A silicone boot seals the thumb of a prosthetic hand against drips, and a visible oval collar holds the boot's foot in the palm cover. The seat in the cover is a full oval of 52.3 x 38.8 mm with a flat floor. The boot rises through the collar with an outline of 47.3 x 33.8 mm. Its lip lies on the floor, 49.3 x 35.8 mm outside and 1 mm thick, and must be squeezed all round. The boot's folds move just above the collar and must not be cut. Nothing but this squeeze loads it, and it has to come out when a boot is renewed. 300 are made a year.

The outline is neither round nor a true ellipse, and the force is small, so at 300 a year I print the collar in PA12 and paint it. That needs no tool.

It is 52 x 38.5 mm outside, which leaves 0.15 mm a side in the seat for the print's scatter. The wall is 2.2 mm at the foot, and the opening clears the boot by the same 0.15. A step in the underside, 1 mm wide and 0.7 deep, takes the boot's lip. When the collar lies on the floor, the 1 mm lip is squeezed by 0.3, and the outer 1.2 mm of the foot sets this amount.

The collar is 4.5 mm high. Toward the top its outside draws in by 0.9 mm, so it blends into the hand and the rim is 1.3 mm wide. Both edges of this rim are rounded to a radius of 0.5 mm, as the inner one stands only 0.15 mm from the boot: the moving folds would rub on sharp edges and be cut in time. It is bonded with silicone, which peels when the boot is changed.

CAD program (build123d, mm):

```python
"""Thumb collar."""

import math
from bisect import bisect
from itertools import accumulate
from build123d import *

COLLAR_L, COLLAR_W, COLLAR_H, COLLAR_WALL, COLLAR_FULL = 52, 38.5, 4.5, 2.2, 2.5
BOOT_LIP = 1
RIM_R = 0.5  # on both edges of the rim, where the boot's folds rub


def section(y0, y1, z0, z1, n, mid=None, x=0):
    """The outline across X: y0 to y1 wide at height mid, z0 to z1 high. n: 2 an ellipse, 6 nearly square; (above, below) if they differ."""
    y, half, edges = (y0 + y1) / 2, (y1 - y0) / 2, []
    mid = (z0 + z1) / 2 if mid is None else mid
    for high, power in zip((z1 - mid, z0 - mid), n if isinstance(n, tuple) else (n, n)):
        turns = [k * math.pi / 400 for k in range(401)]
        rise = [abs(math.sin(t)) ** (2 / power) if 0 < k < 400 else 0 for k, t in enumerate(turns)]
        fine = [Vector(x, y + half * math.copysign(abs(math.cos(t)) ** (2 / power), math.cos(t)), mid + high * r) for t, r in zip(turns, rise)]
        run = [0, *accumulate((b - a).length for a, b in zip(fine, fine[1:]))]
        spots = [(bisect(run, s := run[-1] * k / 12) - 1, s) for k in range(1, 12)]
        points = [fine[0], *(fine[i] + (fine[i + 1] - fine[i]) * ((s - run[i]) / (run[i + 1] - run[i])) for i, s in spots), fine[-1]]
        ways = [Vector(0, 0, way * high).normalized() * (run[-1] / 12) for way in (1, -1)]
        edges.append(Edge.make_spline(points, ways, parameters=list(range(13)), scale=False))
    return Wire(edges)


def oval(inset=0.0, z=0.0):
    """The outline of the thumb's collar."""
    return Pos(0, 0, z) * Rot(0, -90, 0) * section(inset - COLLAR_W / 2, COLLAR_W / 2 - inset, inset - COLLAR_L / 2, COLLAR_L / 2 - inset, COLLAR_FULL)


with BuildPart() as collar:
    loft([Face(oval(0, -COLLAR_H)), Face(oval(0.1, -COLLAR_H / 2)), Face(oval(0.9, 0))])
    extrude(Face(oval(COLLAR_WALL)), 2 * COLLAR_H, both=True, mode=Mode.SUBTRACT)
    extrude(Face(oval(COLLAR_WALL - BOOT_LIP, -COLLAR_H)), 0.7 * BOOT_LIP, both=True, mode=Mode.SUBTRACT)  # squeezes the boot's lip
    fillet(collar.edges().group_by(Axis.Z)[-1], RIM_R)

result = collar.part
```
